Stone flaps hang across the front of a mower deck on one 8 mm rod, and the rod needs support between its ends. The support is to sit inside the deck's folded nose, made of 3 mm sheet with a 3 mm inside radius. Taking the rod's axis as datum, the nose's upright lip is 7.3 mm ahead, and its roof is 17.4 mm above, rising rearward at 20 degrees.

Between neighbouring flaps there is a 6.5 mm gap, open down to 12 mm below the axis. A snagged flap may pull with 300 N. Make 1,600 a year, for wet grass and flying grit.

The gap between flaps leaves room for a thin plate standing fore and aft. In 3 mm S235, the deck's own thickness, it has 1.75 mm free on either side.

Its outline follows the nose: a straight front edge against the lip and a top sloped at 20 degrees against the roof. It can thus be welded along two edges, and it finds its own height. A 4 mm corner clears the sheet's inner bend.

Below the axis it ends at 8 mm, inside the flaps' gap, and its rear corner is rounded to the same 8 mm. The 8.5 mm hole lets the rod slide through all the supports in a row. Behind the hole 3.75 mm of steel remains; a 300 N pull shears two such strips at about 13 MPa. Hole and outline come off the laser in one go.

The part in FreeCAD (millimetres):

```python
"""Rod lug. Fits into the deck's nose, between its lip and its slope. The origin is the flap rod's axis."""

import math
import FreeCAD as App
import Part
from FreeCAD import Vector

BEND_R = {1.5: 2, 2: 2, 3: 3, 4: 4}  # inside radius by sheet thickness


def polar(r, degrees):
    return r * math.cos(math.radians(degrees)), r * math.sin(math.radians(degrees))


DECK_T = 3
DECK_TOP = 232
DECK_FRONT = 113
DECK_SLOPE = 20
SLOPE_L = 45
DECK_UNDER = DECK_TOP - DECK_T
FLAP_ROD_D = 8
FLAP_Y = 75
FLAP_Z = 198
FLAP_ROD_HOLE = FLAP_ROD_D + 0.5
ROD_LUG_R = 8


def outline(points):
    """A closed outline; a third number rounds that corner."""
    corners, ends = [Vector(p[0], p[1], 0) for p in points], []
    for k, p in enumerate(corners):
        r = points[k][2] if len(points[k]) > 2 else 0
        if not r:
            ends.append((p, None, p))
            continue
        a = (corners[k - 1] - p).normalize()
        b = (corners[(k + 1) % len(corners)] - p).normalize()
        half = a.getAngle(b) / 2
        middle = p + (a + b).normalize() * (r / math.sin(half) - r)
        ends.append((p + a * (r / math.tan(half)), middle, p + b * (r / math.tan(half))))
    edges = []
    for (start, middle, end), after in zip(ends, ends[1:] + ends[:1]):
        if middle is not None:
            edges.append(Part.Arc(start, middle, end).toShape())
        if (after[0] - end).Length > 1e-6:
            edges.append(Part.LineSegment(end, after[0]).toShape())
    return Part.Face(Part.Wire(edges))


r, slope = BEND_R[DECK_T], math.radians(DECK_SLOPE)
nose = Vector(DECK_FRONT - FLAP_Y, DECK_UNDER - r - FLAP_Z, 0) - Vector(*polar(SLOPE_L, DECK_SLOPE))  # the axis of the lip's bend
front, rear = nose.x - r, ROD_LUG_R
low, high = (nose.y + r / math.cos(slope) + (y - nose.x) * math.tan(slope) for y in (front, rear))
lug = outline([(front, -ROD_LUG_R, 2), (rear, -ROD_LUG_R, ROD_LUG_R), (rear, high), (front, low, r + 1)]).extrude(Vector(0, 0, DECK_T))

result = lug.cut(Part.makeCylinder(FLAP_ROD_HOLE / 2, DECK_T))
Part.show(result)
```
